- Holds a satellite antenna on the side of a buoy's lid, facing outward and upward.
- Datum: the lid's axis and its lower edge. The lid's wall is upright, round and 124 mm across.
- The antenna is 40 x 34 x 12 mm, weighs 30 g and has an adhesive underside. That underside leans 62 degrees from level, and its middle is 79 mm from the axis and 9 mm above the lid's edge. The 40 mm side runs down the slope.
- The lid is turned and lifted off for service. The holder may not reach below the lid's edge, where a collar of the same diameter stands.
- Constant sun, rain and spray.
- Ten a year.

Only a light antenna has to be held, so the wedge is sized for its two glued faces and not for strength. One face is hollow, with a 62 mm radius to fit the lid's wall. The other is flat and leans 62 degrees.

It is 24 mm wide and 22 mm high. The sloping face is then about 25 mm long and gives the antenna some 600 mm² of bond. The antenna overhangs it on every side. The wedge starts 2 mm above the lid's edge, so it turns and lifts with the lid and stays off the collar.

It is 20.7 mm deep at the bottom and 9 mm at the top. Printed on its wide lower end, each layer lies on a larger one, and no supports are needed. ASA is chosen because it stands sunlight well. At ten a year printing needs no tool.

The model, in build123d:

```python
"""Antenna wedge. The lid's axis is Z, and its lower edge is at z = 112."""

from math import radians, tan
from build123d import *

CAP_R = 62
ANTENNA_R = 79
ANTENNA_Z = 121
ANTENNA_TILT = 62
WEDGE_W, WEDGE_Z0, WEDGE_Z1 = 24, 114, 136


def section(points, plane=Plane.XZ):
    """A closed outline. A point with a third number is reached by an arc of that radius, anticlockwise if positive."""
    with BuildSketch(plane) as sketch:
        with BuildLine():
            for a, b in zip(points, points[1:] + points[:1]):
                if len(b) == 3:
                    RadiusArc(a[:2], b[:2], -b[2])
                else:
                    Line(a[:2], b)
        make_face()
    return sketch.sketch


slant = lambda z: ANTENNA_R + (ANTENNA_Z - z) / tan(radians(ANTENNA_TILT))
with BuildPart() as wedge:
    extrude(section([(CAP_R - 5, WEDGE_Z0), (slant(WEDGE_Z0), WEDGE_Z0), (slant(WEDGE_Z1), WEDGE_Z1), (CAP_R - 5, WEDGE_Z1)]), amount=WEDGE_W / 2, both=True)
    Hole(CAP_R, 2 * WEDGE_Z1)

result = wedge.part
```
